A small part is wanted for the stem seal of a hand needle valve. It lies under the soft packing and also stops the needle when the valve is fully open.

Take the ledge at the foot of the packing bore as zero. Above it the bore is 9 mm across; below it is an M6 threaded hole. The needle's stem, 4.96 mm across, passes through, turning and sliding 3 mm. Below the stem, the needle steps out to its M6 thread, and this shoulder must be stopped level with the ledge.

A PTFE packing, 9 mm outside and 4.9 mm inside, presses down from above. It can start up to 1.5 mm above the ledge, as the gland over it is adjustable. A user who opens the valve hard applies about 0.3 N·m. Some valves carry precursor vapour. We need 540 a year.

PTFE creeps under load, so it needs a firm floor between itself and the turning thread. The needle's shoulder also needs something hard to stop against.

At 0.3 N·m an M6 thread pushes with roughly 0.3 / (0.2 x 0.006) = 250 N. Straight from the shoulder, on about 9 mm², that is 28 MPa, and PTFE would flow. A flat steel washer spreads it over 42 mm², or 6 MPa.

The bore is 5.1 mm. It clears the stem by 0.07 mm a side, which leaves the packing little gap to creep into, yet still catches the 6 mm shoulder. The outside is 8.9 mm, to drop into the 9 mm bore. One millimetre of thickness leaves the bore's depth to packing and gland.

It is turned, drilled and parted off from 316 bar, which resists the vapour. Nothing is welded to it, so it needs no low-carbon grade. Tumbling takes off burrs that would score the stem.

CAD program (OpenSCAD, mm):

```openscad
// Packing washer.

$fn = 96;

NEEDLE_D = 5;
PACKING_D = 9;
PACKING_Z = [8, 9, 14, 19.5];  // undersides of washer, packing, gland and the nut's lip over it, on the valve's own scale: the ledge is at 8. The washer is drawn with its underside at 0

eps = 0.01;

outside = PACKING_D - 0.1;
inside = NEEDLE_D + 0.1;
height = PACKING_Z[1] - PACKING_Z[0];

module boss(d, z0, z1) {
    translate([0, 0, z0])
        cylinder(d = d, h = z1 - z0);
}

difference() {
    boss(outside, 0, height);
    boss(inside, -eps, height + eps);
}
```
